Main structure of an indoor teaching rover; 600 a year. Datum: middle of its top face, x forward, z up, mm.
- Four gear motors: shafts along y at x ±101, z -30.5; mounting faces at y ±74.3. Gearbox 37 diameter, centred 7 above the shaft; boss 12 diameter; six M3 evenly on a 31 circle about the gearbox's centre, two of them level with it. Each reaches 69 inward; its shaft, 6 diameter, 27 outward.
- Wheel bump: 40 N upward at y ±111.
- A tray ties the sides together: M3 at x ±76, z -35.5.
- Deck posts: M3 at x 0 and ±75, y ±65.5.
- Circuit board below the top, needing air: M3 clinch standoffs at x ±36, y 15 and 62. Plugs rise through x ±26.5, y 22 to 32.
- Switch, 19.2 (along y) x 13, at x 60.5; M12 socket, 11 over its flats (along y), at x -61.5; 10 mm grommets at x ±75.5, y ±38.75.
- End trim: M3 at y ±24.3, z -10.5, covering the middle down to z -16.

Everything bolts to a top, two sides or two ends, so one sheet with four bends does the job. At 600 a year it is laser cut and folded from 1.2 mm DC01, then powder coated.

The sides stand 151 mm apart outside, which puts their inner faces on the motors' faces. With one motor in place, 79.6 mm remains for a second that is 96 mm long with its shaft. So each 14 mm shaft hole opens downward in a 7 mm slot, and the motor comes in from below. At 250 mm long, the ends clear the gearboxes by 4.3 mm.

A bump puts 40 x 36 = 1,440 N mm into a side wall. The wall alone could yield, so it relies on the tray's screws, 7.5 mm above its lower edge.

Three grille slots in each end start 2 mm below the trim. Slots over the long bends open the box's highest corners to warm air. A 57 x 13 mm port passes the plugs, and close openings are cut 0.06 mm larger all round for the coat. The board's standoffs are pressed into plain 4.2 mm holes before coating, and their threads plugged for it.

The model, in CadQuery:

```python
"""Body."""

import math
import cadquery as cq

WHEELBASE = 202
WHEEL_D = 110
AXLE_Z = WHEEL_D / 2
SHEET = 1.2
BEND = 1.2  # inside radius of every bend
COAT = 0.06  # powder on body and deck; close openings are cut this much larger all round
RELIEF = 0.6  # a bend stops this short of the corner
M3_CLEAR = 3.4
SLOT_W = 3
BODY_L = 250
BODY_W = 151
BODY_TOP = 85.5
SIDE_DEPTH = 43
END_DEPTH = 38
END_CHAMFER = 6
CHIN_W = 61  # the lower edge of each end steps down in the middle
CHIN_DROP = 4
GRILLE_L = 61
GRILLE_PITCH = 7
GRILLE_DEPTH = 26.5  # of the middle slot
WRAP_X = (43.5, 57)  # slots over the long bends
WRAP_TOP = 12  # their reach into the top
WRAP_SIDE = 13  # and down the side
BODY_ROCKER_X = 60.5
BODY_SOCKET_X = -61.5
SHAFT_HOLE = 14  # takes the gearbox's boss
SHAFT_SLOT = 7  # lets the shaft in from below
PORT = (57, 13)  # opening for the circuit board's plugs
PORT_Y = 27
PORT_CORNER = 2
TRIM_DEPTH = 5.5  # of its top edge, under the body's top
TRIM_SCREW_Y = 24.3
TRIM_SCREW_DROP = 5
POST_PITCH = 75
POST_SPAN = 131
GROMMET_PITCH = (151, 77.5)
GROMMET_HOLE = 10
ROCKER_CUT = (19.2, 13)  # KCD1 cut-out
SOCKET_FLANGE = 14
SOCKET_NECK = 12  # M12 x 1, for a 5.5 x 2.1 barrel plug
SOCKET_FLATS = 11
SHAFT_OFFSET = 7
MOTOR_PCD = 31
TRAY_SCREW_X = 76  # beside the gearboxes, behind the wheels
TRAY_SCREW_H = 7.5
CLINCH_HOLE = 4.2
BOARD_Y = 30
BOARD_SCREWS = [(x, y) for x in (-36, 36) for y in (-32, 15)]  # off centre, so that it fits one way only


def row(pitch, count):
    return [(i - (count - 1) / 2) * pitch for i in range(count)]


def corners(pitch):
    return [(x, y) for x in row(pitch[0], 2) for y in row(pitch[1], 2)]


def symmetric(half):
    """An outline from the points of its right half."""
    return [*half, *[(-u, v) for u, v in reversed(half)]]


POSTS = [(x, y) for x in row(POST_PITCH, 3) for y in row(POST_SPAN, 2)]
MOTOR_HOLES = [(MOTOR_PCD / 2 * math.cos(math.radians(a)), SHAFT_OFFSET + MOTOR_PCD / 2 * math.sin(math.radians(a))) for a in range(0, 360, 60)]
BOARD_HOLES = [(x, BOARD_Y - y) for x, y in BOARD_SCREWS]


def flange(wall, reach, width):
    """A bend and its wall, hanging from a top face at z = 0, with its outside at x = reach."""
    outer = BEND + SHEET
    x, z = reach - outer, -outer  # centre of the bend
    diagonal = math.sqrt(0.5)
    return (
        cq.Workplane("XZ")
        .moveTo(x, 0)
        .threePointArc((x + outer * diagonal, z + outer * diagonal), (reach, z))
        .lineTo(x + BEND, z)
        .threePointArc((x + BEND * diagonal, z + BEND * diagonal), (x, z + BEND))
        .close()
        .extrude(width / 2, both=True)
        .union(wall.translate((reach, 0, 0)))
    )


def flat_panel(length, width):
    """The flat between four bends, with its corner reliefs."""
    return (
        cq.Workplane("XY")
        .rect(length, width - 2 * RELIEF)
        .extrude(-SHEET)
        .union(cq.Workplane("XY").rect(length - 2 * RELIEF, width).extrude(-SHEET))
        .edges("|Z")
        .filter(lambda e: abs(e.Center().x) < (length - RELIEF) / 2 and abs(e.Center().y) < (width - RELIEF) / 2)
        .fillet(0.5)
    )


def top_panel(length, width, rocker_x, socket_x):
    """The top, with its openings for posts, grommets, switch and socket."""
    socket = (  # two flats keep the socket from turning
        cq.Workplane("XY", origin=(socket_x, 0, 0))
        .circle(SOCKET_NECK / 2 + 0.2)
        .extrude(-SHEET)
        .intersect(
            cq.Workplane("XY", origin=(socket_x, 0, 0))
            .rect(SOCKET_FLANGE, SOCKET_FLATS + 0.4)
            .extrude(-SHEET)
        )
    )
    return (
        flat_panel(length, width)
        .pushPoints(POSTS)
        .circle(M3_CLEAR / 2)
        .cutBlind(-SHEET)
        .pushPoints(corners(GROMMET_PITCH))
        .circle(GROMMET_HOLE / 2 + COAT)
        .cutBlind(-SHEET)
        .pushPoints([(rocker_x, 0)])
        .rect(ROCKER_CUT[1] + 2 * COAT, ROCKER_CUT[0] + 2 * COAT)
        .cutBlind(-SHEET)
        .cut(socket)
    )


bend = BEND + SHEET
side, end = BODY_L / 2 - bend - RELIEF, BODY_W / 2 - bend - RELIEF
axle = AXLE_Z - BODY_TOP
side_wall = (
    cq.Workplane("YZ")
    .polyline(symmetric([(side - END_CHAMFER, -SIDE_DEPTH), (side, END_CHAMFER - SIDE_DEPTH), (side, -bend)]))
    .close()
    .extrude(-SHEET)
    .pushPoints([(x, axle) for x in row(WHEELBASE, 2)])
    .circle(SHAFT_HOLE / 2)
    .cutBlind(-SHEET)
    .pushPoints([(x, axle - SIDE_DEPTH / 2) for x in row(WHEELBASE, 2)])
    .rect(SHAFT_SLOT, SIDE_DEPTH)
    .cutBlind(-SHEET)
    .pushPoints([(x + u, axle + v) for x in row(WHEELBASE, 2) for u, v in MOTOR_HOLES])
    .circle(M3_CLEAR / 2)
    .cutBlind(-SHEET)
    .pushPoints([(x, TRAY_SCREW_H - SIDE_DEPTH) for x in (-TRAY_SCREW_X, TRAY_SCREW_X)])
    .circle(M3_CLEAR / 2)
    .cutBlind(-SHEET)
)
end_wall = (
    cq.Workplane("YZ")
    .polyline(symmetric([(CHIN_W / 2, -END_DEPTH - CHIN_DROP), (CHIN_W / 2 + CHIN_DROP, -END_DEPTH), (end - END_CHAMFER, -END_DEPTH),
                         (end, END_CHAMFER - END_DEPTH), (end, -bend)]))
    .close()
    .extrude(-SHEET)
    .pushPoints([(0, z - GRILLE_DEPTH) for z in row(GRILLE_PITCH, 3)])
    .slot2D(GRILLE_L, SLOT_W)
    .cutBlind(-SHEET)
    .pushPoints([(y, -TRIM_DEPTH - TRIM_SCREW_DROP) for y in (-TRIM_SCREW_Y, TRIM_SCREW_Y)])
    .circle(M3_CLEAR / 2)
    .cutBlind(-SHEET)
)
wraps = [way * x for x in WRAP_X for way in (-1, 1)]

body = top_panel(BODY_L - 2 * bend, BODY_W - 2 * bend, BODY_ROCKER_X, BODY_SOCKET_X)
end_flange = flange(end_wall, BODY_L / 2, 2 * end)
side_flange = flange(side_wall, BODY_W / 2, 2 * side)
for angle in (0, 180):
    body = body.union(end_flange.rotate((0, 0, 0), (0, 0, 1), angle))
    body = body.union(side_flange.rotate((0, 0, 0), (0, 0, 1), angle + 90))

port = (
    cq.Workplane("XY", origin=(0, PORT_Y, 0))
    .rect(*PORT)
    .extrude(-bend)
    .edges("|Z")
    .fillet(PORT_CORNER)
)
body = (
    body.cut(port)
    .pushPoints(BOARD_HOLES)
    .circle(CLINCH_HOLE / 2)
    .cutBlind(-bend)
    # the slots over the long bends: their part in the top
    .pushPoints([(x, y) for x in wraps for y in row(BODY_W, 2)])
    .slot2D(2 * WRAP_TOP, SLOT_W, 90)
    .cutBlind(-bend)
)
for way in (-1, 1):  # and in the sides
    body = body.cut(
        cq.Workplane("XZ", origin=(0, way * BODY_W / 2, 0))
        .pushPoints([(x, 0) for x in wraps])
        .slot2D(2 * WRAP_SIDE, SLOT_W, 90)
        .extrude(bend, both=True)
    )

result = body
```
